Sixteen tubes full of paper cones stand on this plate, which brings them one after another over a loading point. Its axis is the datum. The tubes have 15.6 mm ends, to be held firmly and upright on a 120 mm radius, every 22.5°. The spindle below offers a 29.96 mm spigot, 6 mm high, four M5 threads at 45° on a 24 mm radius, and a 6 mm dowel at 0° on that radius. Under the plate, a soft ring and its clamp are held by eight M4 screws on a 104 mm radius, midway between tubes. Tubes, collars and cones weigh about 1.2 kg. The plate makes a step in half a second. 40 a year are required.

Every step starts and stops the plate, so mass far from the axis costs torque, yet the tubes need enough depth to stand straight. A 10 mm plate of 6061 gives them a seat 9.5 mm long below its lead-in.

Milling all holes in one clamping keeps the tube circle true to the 30 mm centre bore. The tube seats are 15.56 mm, so the tubes press in with 0.04 mm and need no screws. The dowel hole is 6.02 mm and sets the angle.

The disc is 272 mm across. Sixteen 30 mm scallops cut away the rim between the tubes and leave about 11 mm of metal beside each seat. Six 44 mm holes take out another 0.25 kg.

The part in CadQuery (millimetres):

```python
"""Carousel."""

import math
import cadquery as cq


def ring(radius, count, first=0):
    angles = [math.radians(first + k * 360 / count) for k in range(count)]
    return [(radius * math.cos(a), radius * math.sin(a)) for a in angles]


CLEAR = {3: 3.4, 4: 4.5, 5: 5.5, 6: 6.6, 8: 9}
LEAD_IN = 0.5
TUBES = 16
TUBE_R = 120
TUBE_SEAT = 15.6
CAROUSEL_T = 10
SPINDLE_HOLES = ring(24, 4, 45)
SPINDLE_DOWEL = (24, 0)
STAR_SCREWS = ring(104, 8, 180 / TUBES)


def seat(body, spots, d):
    """Bores with a lead-in."""
    return body.pushPoints(spots).cskHole(d, d + 2 * LEAD_IN, 90)


part = (
    cq.Workplane("XY")
    .circle(TUBE_R + 16)
    .extrude(CAROUSEL_T)
    .faces(">Z")
    .workplane(origin=(0, 0, CAROUSEL_T))
    .pushPoints(ring(TUBE_R + 22, TUBES, 180 / TUBES))
    .hole(30)  # lobes
    .pushPoints(ring(65, 6))
    .hole(44)
)
part = seat(part, ring(TUBE_R, TUBES), TUBE_SEAT - 0.04)
part = seat(part, [(0, 0)], 30)
for d, spots in ((CLEAR[5], SPINDLE_HOLES), (6.02, [SPINDLE_DOWEL]), (4, STAR_SCREWS)):
    part = part.pushPoints(spots).hole(d)

result = part
```
